This part is the open barrel of a hand caulking gun: it carries a 49 × 215.5 mm cartridge, laid in from above, and ties the gun's nose to its rear cup. Distances run forward from the rear face of the cup's floor, heights from the thrust axis. The cup has an inside radius of 26.35 mm, straight from 3.5 mm to its mouth at 15.5 mm. The front cap has the same inside radius, straight from 214.2 to 223.5 mm; its skirt reaches 6 mm above the axis, and the two prongs of its front wall reach 21 mm. A rivet tail of 3 mm passes through the bottom at 218.8 mm, and a folded wire lies 29 mm below the axis. Up to 900 N along the axis pulls cap and cup apart. The gun is used outdoors, and 200,000 cradles are needed a year.

The load runs along the axis while an open barrel lies below it, so the part bends as well as stretches. I press it from 0.6 mm S355 sheet to an arc of 168°, with a 51.5 mm bore that leaves the cartridge 2.5 mm of play. At 900 N the plain section sees about 120 MPa at its edges: 102 in bending and 20 in tension.

Three outward ribs, 10 mm wide and 1.7 mm high at the bottom, keep the thin arc from spreading. They reach 28.05 mm below the axis, clear of the folded wire. Toward the edges they fade to 0.1 mm, because a full-height rib there would break the line of the most stressed fibres.

The ends overlap the cup by 10.5 mm and the cap by 8 mm, room for spot welds on plain curved sheet. The rivet hole is 3.3 mm. The shape is open along the press stroke.

The model, in FreeCAD:

```python
"""Cradle. X = 0 is the rear face of the cup's floor and Z = 0 the thrust axis; forward is -X."""

from math import atan2, copysign, cos, radians, sin

import FreeCAD as App
import Part
from FreeCAD import Vector

CRADLE_T, CUP_T, CAP_T = 0.6, 1, 1.2
ROOM, BORE = 225, 51.5  # for a 300 ml cartridge, 49 x 215.5, which tilts in the cup to pass the prongs
CRADLE_R = BORE / 2 + CRADLE_T
NOSE = -CUP_T - ROOM - CAP_T
CRADLE_ARC, CRADLE_INSET = 168, 5
RIB_MIDDLE, RIB_PITCH, RIB_W, RIB_BLEND = -114, 73, 10, 3
RIB_H, RIB_END = 1.7, 0.1  # the ribs run out at the edges, which carry the bending
PLAY = 0.2
PIERCER_RIVET = (4, 3, 8.5, 1.2, 5)
PIERCER_X = -218.8
PIERCER_HOLE = PIERCER_RIVET[1] + 1.5 * PLAY


def wall(points, radius, thickness):
    """Section of a sheet that lies to the left of a line with rounded corners."""
    slopes = [atan2(y1 - y0, x1 - x0) for (x0, y0), (x1, y1) in zip(points, points[1:])]
    lower, upper = [], []
    for (x, y), a, b in zip(points[1:-1], slopes, slopes[1:]):
        r = copysign(radius, b - a)  # positive where the line turns left
        middle = (a + b) / 2
        reach = r / cos((b - a) / 2)
        cx, cy = x - reach * sin(middle), y + reach * cos(middle)
        for arcs, up in ((lower, 0), (upper, thickness)):
            arcs.append([Vector(cx + (r - up) * sin(t), 0, cy - (r - up) * cos(t)) for t in (a, middle, b)])

    (x0, y0), (x1, y1) = points[0], points[-1]
    first = last = Vector(x0, 0, y0)
    section = []
    for start, mid, end in lower:
        section += [Part.LineSegment(last, start), Part.Arc(start, mid, end)]
        last = end
    for corner in (Vector(x1, 0, y1), Vector(x1, 0, y1 + thickness)):
        section.append(Part.LineSegment(last, corner))
        last = corner
    for start, mid, end in reversed(upper):
        section += [Part.LineSegment(last, end), Part.Arc(end, mid, start)]
        last = start
    for corner in (Vector(x0, 0, y0 + thickness), first):
        section.append(Part.LineSegment(last, corner))
        last = corner
    return Part.Wire([curve.toShape() for curve in section])


def bead(middle, width, height):
    """Corners of an embossed rib, as (along, up)."""
    return [(middle + along * width, up * height) for along, up in ((-0.5, 0), (-0.15, 1), (0.15, 1), (0.5, 0))]


def pressed_cradle(arc=CRADLE_ARC, inset=CRADLE_INSET):
    sections = []
    for angle in (arc * k / 18 for k in range(-9, 10)):
        height = RIB_END + (RIB_H - RIB_END) * cos(radians(90 * min(abs(2 * angle / CRADLE_ARC), 1) ** 2))
        ribs = [(x, BORE / 2 + up) for k in (-1, 0, 1) for x, up in bead(RIB_MIDDLE + k * RIB_PITCH, RIB_W, height)]
        section = wall([(NOSE + inset, BORE / 2), *ribs, (-inset, BORE / 2)], RIB_BLEND, CRADLE_T)
        sections.append(section.rotated(Vector(0, 0, 0), Vector(1, 0, 0), 180 + angle))
    return Part.makeLoft(sections, True, False, False, 8)


piercer_hole = Part.makeCylinder(PIERCER_HOLE / 2, 4 * CRADLE_T, Vector(PIERCER_X, 0, -CRADLE_R - 2 * CRADLE_T))

result = pressed_cradle().cut(piercer_hole)
Part.show(result)
```
